- Task: carry a cutting bow, swung 60° by a servo, and let it slip when a finger blocks it. Heights are from the bow's top face.
- Bow: 1.2 mm thick. Its hole is 6.15 mm across with three flats, 2.2, 2.2 and 2.6 mm from the axis. An M4 thumb nut, 9.2 mm long, holds it from below and comes off for washing.
- Seal: for a 6 mm shaft, from 11.9 to 18.9 mm.
- Bushes: 6 mm bore, from 19.2 to 25.2 and 28.9 to 34.9 mm. The upper one's flange carries the shaft.
- Servo horn: 20 mm disc, underside at 44.6 mm, with four 2 mm holes on a 14 mm circle. A screw head, 5.7 mm across, stands 1.65 mm below it.
- Slip: at 0.12 N m, by two M4 x 9 ball plungers that engage the horn's holes.
- Wet with food below the seal. 300 a year.

The slip has to happen between horn and shaft, so the shaft ends in a 20 mm head just under the horn. Two M4 holes on the 14 mm circle take the plungers. The head is 9.5 mm long, enough for their 9 mm bodies, and stops 0.2 mm short of the horn. A recess of 6.5 x 2.5 mm clears the horn's screw. The head's underside rests on the upper bush's flange and carries shaft and bow.

The stem is 5.95 mm, which runs freely in the 6 mm bushes. At its lower end three flats, 2.1, 2.1 and 2.5 mm from the axis, fit the bow's hole with 0.1 mm of play. Since one is shallower, the bow goes on one way only. The flats are 1.1 mm long, 0.1 mm less than the bow's thickness, so the nut clamps the bow and not the shaft.

Turned stainless 303 suits the wet end and the small M4 tail, 11 mm long; the flats are milled.

CAD program (FreeCAD, mm):

```python
"""Cutter shaft. The bow sits on the flats below z = 0. Two ball plungers in the head sit in holes of the servo's horn: this clutch slips at 0.12 N m, and drops in again as the servo returns."""

import math
import FreeCAD as App
import Part
from FreeCAD import Vector

FRAME = 2
NOZZLE_Z = 180
WIRE_D = 0.3
WIRE_PRESS = 0.4
CUTTER_T = 1.2
CUTTER_Z = NOZZLE_Z + WIRE_PRESS - WIRE_D
DECK_Z = 190
DECK_T = FRAME
SHAFT_D, SHAFT_FLATS, SHAFT_HEAD_D, SHAFT_HEAD_L = 5.95, (2.1, 2.5), 20, 9.5  # the flats: from the axis
CLUTCH_PCD = 14
BLOCK_Z = DECK_Z + DECK_T
BLOCK_FLOOR = 22
SHAFT_L = BLOCK_Z + BLOCK_FLOOR + 1 - CUTTER_Z


def circle_of(d, count, start=0):
    return [(d / 2 * math.cos(a), d / 2 * math.sin(a)) for a in (math.radians(start + 360 * k / count) for k in range(count))]


def section(*corners):
    """Half the section of a turned piece, as points in the XZ plane, from corners (diameter, z); a third number chamfers the corner."""
    points, out = [Vector(c[0] / 2, 0, c[1]) for c in corners], []
    for k, (corner, p) in enumerate(zip(corners, points)):
        if len(corner) > 2:
            for q in (points[k - 1], points[(k + 1) % len(points)]):
                out.append(p + (q - p).normalize() * corner[2])
        else:
            out.append(p)
    return out


def turned(half):
    face = Part.Face(Part.makePolygon(half + half[:1]))
    return face.revolve(Vector(0, 0, 0), Vector(0, 0, 1), 360)


SHAFT_TOP = SHAFT_L + SHAFT_HEAD_L
SHAFT_TAIL, CUTTER_SEAT, SHAFT_RELIEF, HEAD_RECESS = 12, CUTTER_T - 0.1, (3, 1.2), (6.5, 2.5)
CUTTER_SHAFT = section((0, -SHAFT_TAIL), (4, -SHAFT_TAIL, 0.5), *[(d, -CUTTER_SEAT - SHAFT_RELIEF[1]) for d in (4, SHAFT_RELIEF[0])], (SHAFT_RELIEF[0], -CUTTER_SEAT), (SHAFT_D, -CUTTER_SEAT, 0.3), (SHAFT_D, SHAFT_L),
                       (SHAFT_HEAD_D, SHAFT_L, 0.3), (SHAFT_HEAD_D, SHAFT_TOP, 0.3), (HEAD_RECESS[0], SHAFT_TOP), (HEAD_RECESS[0], SHAFT_TOP - HEAD_RECESS[1]), (0, SHAFT_TOP - HEAD_RECESS[1]))
CLUTCH_BALLS = circle_of(CLUTCH_PCD, 2)


def cutter_key():
    """Three flats, one of them shallower: the bow goes on pointing one way only, and with its wire on top."""
    return Part.makeBox(2 * SHAFT_D, sum(SHAFT_FLATS), CUTTER_SEAT, Vector(-SHAFT_FLATS[0], -SHAFT_FLATS[0], -CUTTER_SEAT))


shaft = turned(CUTTER_SHAFT)
around_key = Part.makeCylinder(SHAFT_D, CUTTER_SEAT, Vector(0, 0, -CUTTER_SEAT)).cut(cutter_key())
shaft = shaft.cut(around_key)
for x, y in CLUTCH_BALLS:
    shaft = shaft.cut(Part.makeCylinder(4 / 2, SHAFT_HEAD_L, Vector(x, y, SHAFT_L)))

result = shaft.removeSplitter()
Part.show(result)
```
